- One half of a rear-axle gear case: it holds shafts, oil and an axle tube.
- Datum: axle centre on the joint face. u runs toward the motor, rising 15 degrees; v is square to it, downward.
- Bearings: 6005 at u 0, 34 to 46 deep; 6202 at u 83.9, 34 to 45 deep.
- Gears: tip radius 68.3 about the axle, 48.5 about u 83.9. The opposite half has a 73 mm motor bore at u 144.7.
- Opposite half: M6 threads at (-28,-72), (-76,14), (-33,70), (66,64), (66,-64), (145,49), (145,-49), (194,0); 6 mm dowels at (-59,-50), (108,57).
- Axle flange, 50 from the joint: 36 mm spigot; on an 80 mm circle, every 45 degrees from u, M8 screws, but 8 mm dowels at 90 and 270.
- Twist at the flange: 280 N m.
- Oil stands at axle height.
- 100 a year.

At a hundred a year a casting tool is hard to justify, and the bearing bores need machining anyway. The half is milled from 6061-T6 plate in two set-ups.

The cavity is a belt round two circles, radius 71 at the axle and 40 at the motor. It clears the large gear by 2.7 mm and the motor's bore by 3.5. The rim outside it is 13 to 18 mm wide and takes the eight M6 clearance holes.

The end wall is 16 mm thick. It houses both bearings and gives the M8 axle screws 15 mm of thread. Six screws at about 15 kN grip 540 N m by friction, nearly twice the twist. Dowel holes go right through, so they can be reamed together with the mating pieces.

The flange's screw and dowel holes open into the cavity, and three of the screws and one dowel sit below the oil. Left dry, they would let oil creep out. So anaerobic sealant goes on all six screws and both dowels, as splash reaches the upper ones too, and on the flange's face and the joint face when the case is put together. It cures before the oil goes in, and a joint that is opened later is cleaned and sealed afresh.

Three M10 ports serve the oil: a level hole at axle height, a drain plumb below the axle, 2 mm above the cavity's floor, and a breather near the top.

The model, in FreeCAD:

```python
"""Left gear case."""

import math
import FreeCAD as App
import Part
from FreeCAD import Vector

BEARING_FIT = 0.01
LEAD_IN = 0.5
TRAIN_ANGLE = 15
HELIX = 15
FIRST_MODULE = 1.25
MOTOR_TEETH = 21
COUNTER_TEETH = 73
FINAL_MODULE = 2
PINION_TEETH = 17
FINAL_TEETH = 64
COUNTER_U = FINAL_MODULE * (PINION_TEETH + FINAL_TEETH) / 2 / math.cos(math.radians(HELIX))
MOTOR_U = COUNTER_U + FIRST_MODULE * (MOTOR_TEETH + COUNTER_TEETH) / 2 / math.cos(math.radians(HELIX))
CASE_H, CASE_ROOM, CASE_R, ROOM_R, CASE_SPIGOT = 50, 34, (84, 58), (71, 40), 36
CASE_SCREWS = [(-28, -72), (-76, 14), (-33, 70), (66, 64), (66, -64), (145, 49), (145, -49), (194, 0)]
CASE_DOWELS, BREATHER_AT, LEVEL_R, DRAIN_R = [(-59, -50), (108, 57)], (105, -33), 100, 64
FLANGE_CIRCLE = 80
FLANGE_DOWEL = 8


def polar(radius, degrees):
    return radius * math.cos(math.radians(degrees)), radius * math.sin(math.radians(degrees))


def ring(diameter, count, start=0):
    return [polar(diameter / 2, start + 360 * k / count) for k in range(count)]


def pad(face, start, end):
    """Extrudes a face between two heights."""
    return face.translated(Vector(0, 0, start)).extrude(Vector(0, 0, end - start))


def bore(shape, diameter, start, end, points=((0, 0),)):
    """Cuts cylinders between two heights."""
    for x, y in points:
        shape = shape.cut(Part.makeCylinder(diameter / 2, end - start, Vector(x, y, start)))
    return shape


def lead_in(shape, diameter, place):
    """Chamfers the mouth of a bore that opens upward at place."""
    return shape.cut(Part.makeCone(diameter / 2 - LEAD_IN, diameter / 2 + LEAD_IN, 2 * LEAD_IN, place - Vector(0, 0, 2 * LEAD_IN)))


def case_outline(radii):
    """The outline that a belt takes round the axle's and the motor's circles."""
    axle_r, motor_r = radii
    motor = Vector(MOTOR_U, 0, 0)
    angle = math.degrees(math.acos((axle_r - motor_r) / MOTOR_U))
    axle_low, axle_high = Vector(*polar(axle_r, -angle), 0), Vector(*polar(axle_r, angle), 0)
    motor_low, motor_high = motor + Vector(*polar(motor_r, -angle), 0), motor + Vector(*polar(motor_r, angle), 0)
    return Part.Face(Part.Wire([
        Part.LineSegment(axle_low, motor_low).toShape(),
        Part.Arc(motor_low, motor + Vector(motor_r, 0, 0), motor_high).toShape(),
        Part.LineSegment(motor_high, axle_high).toShape(),
        Part.Arc(axle_high, Vector(-axle_r, 0, 0), axle_low).toShape(),
    ]))


CASE_BORES = [((0, 0), 47 - BEARING_FIT, CASE_ROOM + 12.1), ((0, 0), CASE_SPIGOT, CASE_H), ((COUNTER_U, 0), 35 - BEARING_FIT, CASE_ROOM + 11.1), ((COUNTER_U, 0), 28, CASE_ROOM + 12)]
FLANGE_PLACES = ring(FLANGE_CIRCLE, 8)
FLANGE_SCREWS, FLANGE_DOWELS = [point for k, point in enumerate(FLANGE_PLACES) if k % 4 != 2], FLANGE_PLACES[2::4]
LEVEL_AT, DRAIN_AT = polar(LEVEL_R, TRAIN_ANGLE), polar(DRAIN_R, TRAIN_ANGLE + 90)  # level with the axle, and plumb under it
OIL_HOLES = [BREATHER_AT, LEVEL_AT, DRAIN_AT]

case = pad(case_outline(CASE_R), -CASE_H, 0)
case = case.cut(pad(case_outline(ROOM_R), -CASE_ROOM, 0))
for centre, diameter, depth in CASE_BORES:
    case = bore(case, diameter, -depth, 0, [centre])
for centre, diameter, _ in CASE_BORES[::2]:
    case = lead_in(case, diameter, Vector(*centre, -CASE_ROOM))
case = bore(case, 8, -CASE_H, 0, FLANGE_SCREWS)  # these and the dowels' holes open into the oil, and are sealed on assembly
case = bore(case, FLANGE_DOWEL, -CASE_H, 0, FLANGE_DOWELS)
case = bore(case, 6.6, -CASE_H, 0, CASE_SCREWS)
case = bore(case, 6, -CASE_H, 0, CASE_DOWELS)  # through, so that a reamer passes both halves
case = bore(case, 10, -CASE_H, 0, OIL_HOLES)

result = case.removeSplitter()
Part.show(result)
```
